The last block of a powered thumb splint. Put the datum at the centre of its rear face, x forward, z away from the thumb. A spring leaf, 8 wide and 0.3 thick, enters at z -2.1 and reaches 10 mm in. It is held by two 1.5 mm pins, 4 long, at x 7.5, y ±2.55, and must be free to bend to R 40 either way over the first 4.5 mm. A 2.4 mm rope enters at z 1.2 and pushes with 80 N; it ends in a steel barrel, 4.5 across and 11 long, that lies crosswise. The silicone thumb sleeve hangs below by a T-rib from x 32 to 46.2: neck 3 wide, head 5.6 wide and 1.8 thick, head's underside at z -1.7. The sleeve has to pull off forward by hand for washing, yet stay on in use. Fifty a year.

Everything meets inside one slim bar, 51 long, 11 wide and 7 high, so I sinter it in PA12 and drill only the fits. The leaf's slot is 0.6 mm high, and its mouth flares on R 40 above and below, so the leaf never bends over an edge. An opening behind the leaf's end lets the powder out of that slot. The pin holes are 1.45 mm, to grip.

The barrel goes crosswise at x 25 in a 4.4 mm hole, a press fit. The rope's 80 N then bears on 4.5 x 8.2 mm of nylon, about 2 MPa. The way for the rope is 2.8 mm. The bar's top edges are rounded at only 1 mm, so that the barrel's ends lie flush: the flanks rise to z 2.5, just over the barrel's top at 2.45. With a rounding of 2.5 mm the steel corners would stand up to 0.4 mm out of it, where they can scratch.

For the sleeve there is a T-slot, open at the front and 0.3 mm narrower than the rib, so the silicone is squeezed. A sill 0.7 mm high just ahead of the rib keeps it in until someone pulls it over.

The part in build123d (millimetres):

```python
"""Thumb tip: block 2 of the splint's three, which count from 0. The short leaf, number 1, joins it to block 1; the long leaf, number 0, joins the two blocks before, and some sizes here serve only those."""

import math
from build123d import *

PLAY = 0.3
PIN_TIGHT = 1.45
LEAF_W, LEAF_T = 8, 0.3  # the spring leaves, which are the thumb's backbone
SLIDE_PLAY = 0.5
FERRULE_L = 6
FERRULE_REACH = 7.5
SLEEVE_WALL = 1.2
THUMB_SLEEVE = (51, 10.8, 12)
THUMB_RIB, RIB_NECK, RIB_HEAD, RIB_HEAD_T, RIB_RISE = (-29, -14.8), 3, 5.6, 1.8, 2.6  # T-rib that holds the thumb's sleeve
RIB_GRIP, RIB_SILL = 0.3, (1.5, 0.7)  # its slot is narrower, and has a sill over which the rib is pulled out for washing
THUMB_BLOCKS = (35, 35, 51)
THUMB_BENDS = (33, 18)
THUMB_CURL = 70
THUMB_W, THUMB_H, THUMB_ROUND = 11, 7, 1  # rounded so little that the flanks cover the barrel's ends
THUMB_SHARES = [THUMB_CURL * bend / sum(THUMB_BENDS) for bend in THUMB_BENDS]
BACKBONE_Z = (-(THUMB_H + LEAF_T) / 2, -2.1)  # the long leaf lies under its blocks for the most leverage, the short one in slots
BELL_L, BELL_R, BACKBONE_SLOT = (10, 4.5), 40, 0.6
BACKBONE_TAB, BACKBONE_PIN, BACKBONE_PIN_L = 5.5, (2.5, 2.55), 4  # its flat ends, and their pins: from the leaf's end and from its middle
BACKBONE_PIN_Z = (-THUMB_H / 2 - 1.6, -THUMB_H / 2)  # their lower ends, for the long leaf and for the short one
ROPE_WAY = 2.8
THUMB_WIRE_Z = 1.2
THUMB_STROKE = sum((THUMB_WIRE_Z - z) * a + bell * (2 - a / math.tan(a / 2)) for z, bell, a in zip(BACKBONE_Z, BELL_L, map(math.radians, THUMB_SHARES)))
THUMB_ANCHOR = (FERRULE_L, 0, 0.7)  # where the drive cable ends in block 0; it has no effect on this tip
SPLICE_L = 8
SPLICE_BORE = FERRULE_REACH + SPLICE_L + THUMB_STROKE
BARREL_X = 25
BARREL_Z = 0.2
BARREL_TIGHT = 4.4
THUMB_DOME = (61, 0, -16.3)
THUMB_DIMPLES, THUMB_NICKS = (4, 17, 21, 35), (13, 41)
SUB = Mode.SUBTRACT
X, Y, Z = Vector(1, 0, 0), Vector(0, 1, 0), Vector(0, 0, 1)


def block(x, y, z, mode=Mode.ADD, at=Location()):
    """A box between limits; a single number is a size about 0."""
    x, y, z = (sorted(v) if isinstance(v, tuple) else (-v / 2, v / 2) for v in (x, y, z))
    with Locations(at * Pos(sum(x) / 2, sum(y) / 2, sum(z) / 2)):
        return Box(x[1] - x[0], y[1] - y[0], z[1] - z[0], mode=mode)


def rod(start, along, d, length, mode=Mode.ADD, at=Location()):
    """A cylinder from start along a direction; a hole when it is subtracted."""
    with Locations(at * Plane(start, z_dir=along).location):
        return Cylinder(d / 2, length, align=(Align.CENTER, Align.CENTER, Align.MIN), mode=mode)


def falling_edge(at, length, radius, width):
    """Lets a floor fall away from at along x on an arc, so that no strip is bent over a corner."""
    drop = radius - math.sqrt(radius**2 - length**2)
    side = Wire([*Wire.make_polygon([(length, -drop), (length, 0.1), (0, 0.1), (0, 0)], close=False).edges(), Edge.make_tangent_arc((0, 0), X, (length, -drop))])
    extrude(at * (Plane.XZ * Face(side)), width / 2, both=True, mode=SUB)


def t_rib(start, end, mode=Mode.ADD, at=Location()):
    """The T-rib on the back of the thumb's sleeve, or its slot."""
    grip, neck = RIB_GRIP if mode == SUB else 0, THUMB_SLEEVE[2] + RIB_RISE
    block((start, end), RIB_NECK - grip, (THUMB_SLEEVE[2] - 2 * SLEEVE_WALL, neck), mode, at)
    block((start, end), RIB_HEAD - grip, (neck, neck + RIB_HEAD_T), mode, at)


def leaf_ends(k):
    """The leaves that end in block k: each one's number, and where its flat end starts, with x toward its gap."""
    rear = [(k - 1, Pos(BELL_L[k - 1], 0, BACKBONE_Z[k - 1]) * Rot(0, 0, 180))] if k > 0 else []
    return rear + ([(k, Pos(THUMB_BLOCKS[k] - BELL_L[k], 0, BACKBONE_Z[k]))] if k < 2 else [])


def backbone_pins(k):
    """The lower ends of the pins that hold block k to its leaves."""
    return [((end * Pos(BACKBONE_PIN[0] - BACKBONE_TAB, 0)).position.X, side * BACKBONE_PIN[1], BACKBONE_PIN_Z[leaf]) for leaf, end in leaf_ends(k) for side in (-1, 1)]


def leaf_seat(leaf, end):
    """The room for a leaf's end, and the bed on which it bends."""
    width, high = LEAF_W + SLIDE_PLAY, BACKBONE_SLOT if leaf else LEAF_T
    block((-BACKBONE_TAB - PLAY, BELL_L[leaf]), width, high, SUB, end)
    for roll in (0, 180) if leaf else (0,):
        falling_edge(end * Rot(roll, 0, 0) * Pos(0, 0, -high / 2), BELL_L[leaf], BELL_R, width)


def thumb_block(k):
    length = THUMB_BLOCKS[k]
    block((0, length), THUMB_W, THUMB_H)
    fillet(edges().filter_by(Axis.X).group_by(Axis.Z)[-1], THUMB_ROUND)
    for leaf, end in leaf_ends(k):
        if leaf:
            leaf_seat(leaf, end)
            block((-BACKBONE_TAB - 1.5, -BACKBONE_TAB), LEAF_W + SLIDE_PLAY, (-THUMB_H, BACKBONE_SLOT / 2), SUB, end)  # the slot is blown clear through here
    for pin in backbone_pins(k):
        rod(pin, Z, PIN_TIGHT, BACKBONE_PIN_L, SUB)
    start, end = [(Vector(THUMB_ANCHOR) + X * SPLICE_BORE, (length, 0, THUMB_WIRE_Z)), ((0, 0, THUMB_WIRE_Z), (length, 0, THUMB_WIRE_Z)), ((0, 0, THUMB_WIRE_Z), (BARREL_X, 0, BARREL_Z))][k]
    along = Vector(end) - Vector(start)
    rod(Vector(start) - along.normalized(), along, ROPE_WAY, along.length + 5, SUB)


with BuildPart() as tip:
    thumb_block(2)
    rod((BARREL_X, -THUMB_W / 2, BARREL_Z), Y, BARREL_TIGHT, THUMB_W, SUB)
    t_rib(THUMB_RIB[0], 0, SUB, Pos(THUMB_DOME))
    block((0, RIB_SILL[0]), RIB_HEAD, (-RIB_SILL[1], 0), at=Pos(THUMB_DOME) * Pos(THUMB_RIB[1], 0, THUMB_SLEEVE[2] + RIB_RISE + RIB_HEAD_T))
    for side in (-1, 1):
        for x in THUMB_DIMPLES:
            rod((x, side * THUMB_W / 2, 0.5), -side * Y, 1, 0.5, SUB)
        for x in THUMB_NICKS:
            block((x - 0.5, x + 0.5), (side * THUMB_W / 2, side * (THUMB_W / 2 - 0.5)), (-THUMB_H / 2, 0.5), SUB)

result = tip.part
```
